Carried by the crank of a heavy robot arm, this piece balances the arm with about 39 kN m when the crank is level, and also holds the lower end of the rod that moves the elbow. Measured from the shoulder axis and the arm's middle plane, the crank offers a flat face at y = 260, from 1,020 to 1,300 mm behind the axis and 250 to 300 mm high, from about 170 below the axis upward; the rod's eye, 100 mm in radius and lying between y = −166 and 14, turns on a pin with Ø80 seats in this piece, 1,460 mm behind the axis, swings 60° each way from square and pulls up to 116 kN. The crank travels from 25° below level to 130° above, over a Ø1,470 collar centred 630 mm behind the axis and 820 below, a Ø1,330 skirt on the same centre, 744 below and bevelled from 1,210 behind to 785 below at its rear edge, a gear housing up to 605 mm below, which reaches 1,165 behind under the fork, and connectors 1,120 mm below, as far as 1,550 behind; 30 a year, from a foundry that pours iron only to 60 mm.

Balance wants the mass far back. A block 730 mm long, 1,000 wide and 550 high, together with its jaws, has its centre 1.955 m behind the axis, so it needs 39 / (9.81 × 1.955) = 2.03 t. Solid, it would be much heavier, so six cells are cored from below. They leave walls of mostly 50 to 70 mm and a roof of at least 115 mm, but where the rod's slot passes over the front edges of the two middle cells, and leaves 42 mm at the forward one and 91 at the rear one. The roof is too thick for this foundry's iron, so it is cast steel. The five deeper cells end 95 mm above the axis. If they went 25 mm higher, the piece would weigh only about 1.98 t and give 9.81 × 1.95 × 1.98 = 37.9 kN m, 3% short; the thicker roof adds 60 kg, and 2.04 t gives 9.81 × 1.955 × 2.04 = 39.1 kN m.

Jaws run forward from the block to the crank's face and form the rod's fork. Each prong is 55 mm thick, and the slot leaves 4 mm on either side of the eye and is cut for 63° of swing each way. Under the jaws an arch clears the gear housing when the weight is down.

Sixteen M20 screws and four Ø25 dowels join it to the crank. The rod's offset pries the worst screw with about 75 kN, against a preload near 190. Two M24 threads take lifting rings. They stand 1,955 mm behind the axis, over the centre of mass; only 40 mm further forward, they would let the piece hang some 10° tail down.

The part in build123d (millimetres):

```python
"""Counterweight."""

import math
from collections import namedtuple
from functools import cache
from build123d import *

TAIL = 1460  # elbow to the rod, and the crank between its pins
DRAFT = 1.2  # degrees, on all castings
LEAD = 1  # lead-in chamfer of bores, spigots and shafts
SLIP = 0.04
Thread = namedtuple("Thread", "d pitch head socket clear sink")
M8 = Thread(8, 1.25, 13, 6, 9, 15)
M20 = Thread(20, 2.5, 30, 17, 22, 33)
M24 = Thread(24, 3, 36, 19, 26, 40)
PORT_THREAD_L = 12
Dowel = namedtuple("Dowel", "d length")
DOWEL = Dowel(16, 40)
LARGE_DOWEL = Dowel(25, 60)
Screws = namedtuple("Screws", "thread length grip spots")  # grip: from under the head to the tapped face
Cut = namedtuple("Cut", "kind way at spots d depth thread outer", defaults=[None, None])  # goes into the face that looks along way
WAYS = {"+X": (1, 0, 0), "-X": (-1, 0, 0), "+Y": (0, 1, 0), "-Y": (0, -1, 0), "+Z": (0, 0, 1), "-Z": (0, 0, -1)}
CENTRE = ((0, 0),)


def polar(radius, angle, about=(0, 0)):
    return about[0] + radius * math.cos(math.radians(angle)), about[1] + radius * math.sin(math.radians(angle))


def ring(circle, count, start=0.5, about=(0, 0)):
    """Evenly spaced spots on a bolt circle; start is the first one's place, in pitches."""
    return tuple(polar(circle / 2, 360 * (k + start) / count, about) for k in range(count))


def grid(us, vs):
    return tuple((u, v) for u in us for v in vs)


def shifted(spots, by):
    return tuple((u + by[0], v + by[1]) for u, v in spots)


def face(way, at, spot=(0, 0)):
    """The plane that looks along way at that coordinate; spot gives the other two, in the order x, y, z."""
    if isinstance(way, Plane):
        return Plane(way.from_local_coords((*spot, at)), x_dir=way.x_dir, z_dir=way.z_dir)
    k = "XYZ".index(way[1])
    return Plane((*spot[:k], at, *spot[k:]), x_dir=(0, 1, 0) if way[1] == "X" else (1, 0, 0), z_dir=WAYS[way])


def side(y):
    """A sketch plane across y, with x to the right and z up."""
    return Plane.XZ.offset(-y)


def flank(bearing, reach, y, along=0, about=(0, 0), parting=0):
    """A place on a drafted flank of a side view: the bearing of its normal, its distance from about at the parting, and how far anticlockwise along it."""
    lean = math.radians(math.copysign(DRAFT, y - parting))
    (x, z), (out_x, out_z) = polar(along, bearing + 90, polar(reach + SLIP - (y - parting) * math.tan(lean), bearing, about)), polar(math.cos(lean), bearing)
    return Plane((x, y, z), z_dir=(out_x, math.sin(lean), out_z))


def tapped(way, at, screws, through=None, spots=None):
    depth = through or screws.length - screws.grip + 2 * screws.thread.pitch
    return Cut("tap through" if through else "tap", way, at, spots or screws.spots, screws.thread.d, depth, screws.thread)


def seat(way, at, d, depth, spots=CENTRE):
    return Cut("seat", way, at, spots, d, depth)


def reamed(way, at, d, depth, spots):
    return Cut("ream", way, at, spots, d, depth)


def lifting(way, at, thread, spots=CENTRE, through=None):
    """For swivel lifting rings."""
    return Cut("tap through" if through else "tap", way, at, spots, thread.d, through or 1.5 * thread.d, thread)


def belt(*circles, grow=0):
    """The outline that wraps circles (x, y, r) anticlockwise; a negative r is a hollow arc."""
    circles = [(Vector(x, y), r + grow) for x, y, r in circles]
    normals = []
    for (a, ra), (b, rb) in zip(circles, circles[1:] + circles[:1]):
        normals.append(math.atan2((b - a).Y, (b - a).X) - math.acos((ra - rb) / (b - a).length))
    edges = []
    for k, (centre, r) in enumerate(circles):
        sweep = (normals[k] - normals[k - 1]) % math.tau if r > 0 else -((normals[k - 1] - normals[k]) % math.tau)
        arc = [centre + Vector(*polar(r, math.degrees(normals[k - 1] + sweep * f))) for f in (0, 0.5, 1)]
        ahead, r_ahead = circles[(k + 1) % len(circles)]
        edges += [Edge.make_three_point_arc(*arc), Edge.make_line(arc[2], ahead + Vector(*polar(r_ahead, math.degrees(normals[k]))))]
    return Face(Wire(edges))


def outline(*corners):
    """A polygon through (x, y) or (x, y, corner radius), facing +z; a negative radius is a bevel in that round's place"""
    if sum(a[0] * b[1] - a[1] * b[0] for a, b in zip(corners, corners[1:] + corners[:1])) < 0:
        corners = corners[::-1]
    points, edges, ends = [Vector(*c[:2]) for c in corners], [], []
    for k, corner in enumerate(corners):
        p, r = points[k], corner[2] if len(corner) > 2 else 0
        back, ahead = (points[k - 1] - p).normalized(), (points[(k + 1) % len(points)] - p).normalized()
        half = math.radians(back.get_angle(ahead)) / 2
        ends.append((p + back * abs(r) / math.tan(half), p + ahead * abs(r) / math.tan(half)))
        if r < 0:
            edges.append(Edge.make_line(*ends[k]))
        elif r:
            edges.append(Edge.make_three_point_arc(ends[k][0], p + (back + ahead).normalized() * (r / math.sin(half) - r), ends[k][1]))
    edges += [Edge.make_line(a[1], b[0]) for a, b in zip(ends, ends[1:] + ends[:1])]
    shape = Face(Wire(edges))
    return shape if shape.normal_at().Z > 0 else -shape


def panel(u0, u1, v0, v1, r=0):
    return outline((u0, v0, r), (u1, v0, r), (u1, v1, r), (u0, v1, r))


def across(sketch, y0, y1, taper=0, mode=Mode.ADD):
    """Extrudes a side view from y0 to y1."""
    add(drawn(sketch, y0, y1, taper), mode=mode)


def drawn(sketch, y0, y1, taper=DRAFT):
    """A side view that narrows from y0 to y1, for draft."""
    with BuildPart() as prism:
        extrude(side(y0 if y1 < y0 else -y0) * sketch, abs(y1 - y0), taper=taper)
    return prism.part if y1 < y0 else prism.part.mirror(Plane.XZ)


def rounded(sketch, y0, y1, edge):
    """The same, with the rim of its narrow end rounded."""
    end, long = Plane((0, y1, 0), z_dir=(0, y1 - y0, 0)), abs(y1 - y0)
    with BuildPart() as prism:
        extrude(side(y1) * Face(sketch.outer_wire().offset_2d(-long * math.tan(math.radians(DRAFT)))), long, dir=-end.z_dir)
        draft(prism.faces().filter_by(Axis.Y, reverse=True), end, DRAFT)
        fillet(rim(prism, y1), edge)
    return prism.part


def parted(sketch, near, far, edge=0, parting=0):
    """A side view drawn both ways from the parting, with its two rims rounded."""
    with BuildPart() as prism:
        add([rounded(sketch, parting, y, edge) if edge else drawn(sketch, parting, y) for y in (near, far)])
    return prism.part


def rim(builder, at, axis=Axis.Y):
    """The outer edges of the flat faces at that coordinate."""
    flats = builder.faces().filter_by(axis).filter_by_position(axis, at - 0.01, at + 0.01)
    return ShapeList(edge for flat in flats for edge in flat.outer_wire().edges())


def machine(*cuts):
    """Cuts holes and seats. A blind thread has its tap drill three pitches deeper; a seat or reamed hole has a lead-in; a grease way ends in the drill's point."""
    tools = []
    for cut in cuts:
        r, depth = cut.d / 2, cut.depth
        if cut.kind in ("tap", "port"):
            core, (tap, drill) = (cut.d - cut.thread.pitch) / 2, (depth, depth + 3 * cut.thread.pitch) if cut.kind == "tap" else (PORT_THREAD_L, depth)
            profile = [(r, 0), (r, -tap), (core, -tap), (core, -drill), (0, -drill)]
        elif cut.kind in ("seat", "ream"):
            lead = LEAD if cut.kind == "seat" else LEAD / 2
            profile = [(r + lead, 0), (r, -lead), (r, -depth), (0, -depth)]
        elif cut.kind == "countersink":
            profile = [(cut.outer / 2, 0), (r, r - cut.outer / 2), (r, -depth), (0, -depth)]
        elif cut.kind == "spigot":
            profile = [(r - LEAD, 0), (r, -LEAD), (r, -depth), (cut.outer / 2, -depth), (cut.outer / 2, 0)]
        else:
            profile = [(r, 0), (r, -depth), (0, -depth - 0.6 * r * (cut.kind == "way"))]
        tool = Solid.revolve(Plane.XZ * outline(*[(0, 0)] * (cut.kind != "spigot"), *profile), 360, Axis.Z)
        tools += [face(cut.way, cut.at, spot) * tool for spot in cut.spots]
    if tools:
        add(tools, mode=Mode.SUBTRACT)


CRANK_IN = 260
WEIGHT_REAR, WEIGHT_KNEE, WEIGHT_FRONT, WEIGHT_Y, WEIGHT_NOSE_Y = -2470, -2080, -1740, 500, 350
WEIGHT_LOW, WEIGHT_HIGH = -328, 222
WEIGHT_NOTCH = (-2300, -2262, -110, 85)
WEIGHT_LIFT_X, WEIGHT_LIFT_Y = -1955, 260  # over its centre of mass
JAWS = ((-1800, -318, 10), (-1738, -318, 20), (-1606, -130, 50), (-1345, -130, 60), (-1295, -168, 40), (-1020, -168, 30), (-1020, 62, 30), (-1590, 240, 40), (-1800, 232, 20))
JAWS_RELIEF, JAWS_RELIEF_Y = ((-1410, -200), (-1325, 0, 40), (-960, -172), (-960, -200)), 180  # with the weight down, the jaws arch over collar and skirt, and this over the gear housing
PRONG_NEAR, SLOT_NEAR, SLOT_FAR, PRONG_FAR = -225, -170, 18, 73
EYE_R = 100
ROD_SWING = 63  # each way from square, which the slots leave room for
Ring = namedtuple("Ring", "bore outside width number", defaults=[None])
ROD_SEAL = Ring(80, 125, 10)
ROD_CAP_FLANGE = (140, 16)
ROD_CAP_SCREWS = Screws(M8, 30, ROD_CAP_FLANGE[1], ring(114, 4))
WEIGHT_COLUMNS, WEIGHT_ROWS = range(-1266, -1057, 52), range(-131, 32, 54)
WEIGHT_DOWELS = grid(WEIGHT_COLUMNS[::4], WEIGHT_ROWS[1:3])
WEIGHT_SCREWS = Screws(M20, 130, 98, tuple(spot for spot in grid(WEIGHT_COLUMNS, WEIGHT_ROWS) if spot not in WEIGHT_DOWELS))


@cache
def counterweight_skin():
    with BuildPart() as weight:
        add(parted(panel(WEIGHT_REAR, WEIGHT_FRONT + 8, WEIGHT_LOW, WEIGHT_HIGH, 26), -WEIGHT_Y - 5, WEIGHT_Y + 5))
        plan = ((WEIGHT_KNEE, WEIGHT_Y), (WEIGHT_FRONT + 45, WEIGHT_NOSE_Y - 20))
        extrude(outline((-2600, -WEIGHT_Y), *((x, -y) for x, y in plan), *plan[::-1], (-2600, WEIGHT_Y)), 400, both=True, mode=Mode.INTERSECT)
        chamfer(weight.edges().filter_by(lambda e: min(abs(v.Y) for v in e.vertices()) > WEIGHT_NOSE_Y - 40), 8)
        add(parted(outline(*JAWS), PRONG_NEAR, CRANK_IN, edge=8))
        for way in (-1, 1):
            across(panel(*WEIGHT_NOTCH, 10), way * WEIGHT_Y, way * (WEIGHT_Y - 12), 10, mode=Mode.SUBTRACT)
    return weight.part


def dowelled(way, at, spots, size=DOWEL):
    return reamed(way, at, size.d, size.length / 2 + 2, spots)


def rod_slot(up, reach):
    """The room in which the rod's eye swings; up: 1 if the rod leaves upward."""
    flanks = [polar(reach, 90 * up + way * ROD_SWING * up, (-TAIL, 0)) for way in (-1, 1)]
    return belt((-TAIL, 0, EYE_R + 8), *((*spot, EYE_R + 8) for spot in flanks[::up]))


WEIGHT_CELLS = ((panel(-2412, -2085, 215, 442, 40), 95), (outline((-2030, 215, 30), (-1800, 215, 30), (-1800, 302, 30), (-2030, 412, 30)), 95),
                (panel(-2412, -2085, -160, 160, 40), 95), (panel(-2030, -1800, -160, 160, 40), 5))  # plan and roof; those beyond y = 200 have a twin on the near side
WEIGHT_POCKET = ((-1720, -196, 12), (-1646, -100, 30), (-1400, -100, 60), (-1350, 0, 100), (-1372, 112, 40), (-1590, 178, 40), (-1720, 175, 40))


@cache
def counterweight_room():
    with BuildPart() as room:
        for plan, roof in WEIGHT_CELLS:
            cell = Solid.extrude(Pos(0, 0, WEIGHT_LOW - 30) * plan, (0, 0, roof - WEIGHT_LOW + 30))
            add([cell, cell.mirror(Plane.XZ)] if plan.bounding_box().min.Y > 0 else cell)
        across(rod_slot(1, 700), SLOT_NEAR, SLOT_FAR)
        across(outline(*JAWS_RELIEF), PRONG_NEAR - 1, JAWS_RELIEF_Y)
        across(outline(*WEIGHT_POCKET), CRANK_IN + 1, PRONG_FAR, 2)
    return room.part


ROD_PIN_AT = ((-TAIL, 0),)
FORK_CUTS = (seat("-Y", PRONG_NEAR, ROD_SEAL.bore, SLOT_NEAR - PRONG_NEAR, ROD_PIN_AT), seat("+Y", PRONG_FAR, ROD_SEAL.bore, PRONG_FAR - SLOT_FAR, ROD_PIN_AT),
             tapped("+Y", PRONG_FAR, ROD_CAP_SCREWS, spots=shifted(ROD_CAP_SCREWS.spots, ROD_PIN_AT[0])))
COUNTERWEIGHT_CUTS = (*FORK_CUTS, tapped("+Y", CRANK_IN, WEIGHT_SCREWS), dowelled("+Y", CRANK_IN, WEIGHT_DOWELS, LARGE_DOWEL),
                      *(lifting(flank(90, WEIGHT_HIGH, way * WEIGHT_LIFT_Y, -WEIGHT_LIFT_X), 0, M24) for way in (-1, 1)))


@cache
def make_counterweight():
    with BuildPart() as counterweight:
        add(counterweight_skin())
        add(counterweight_room(), mode=Mode.SUBTRACT)
        machine(*COUNTERWEIGHT_CUTS)
    return counterweight.part


result = make_counterweight()
```
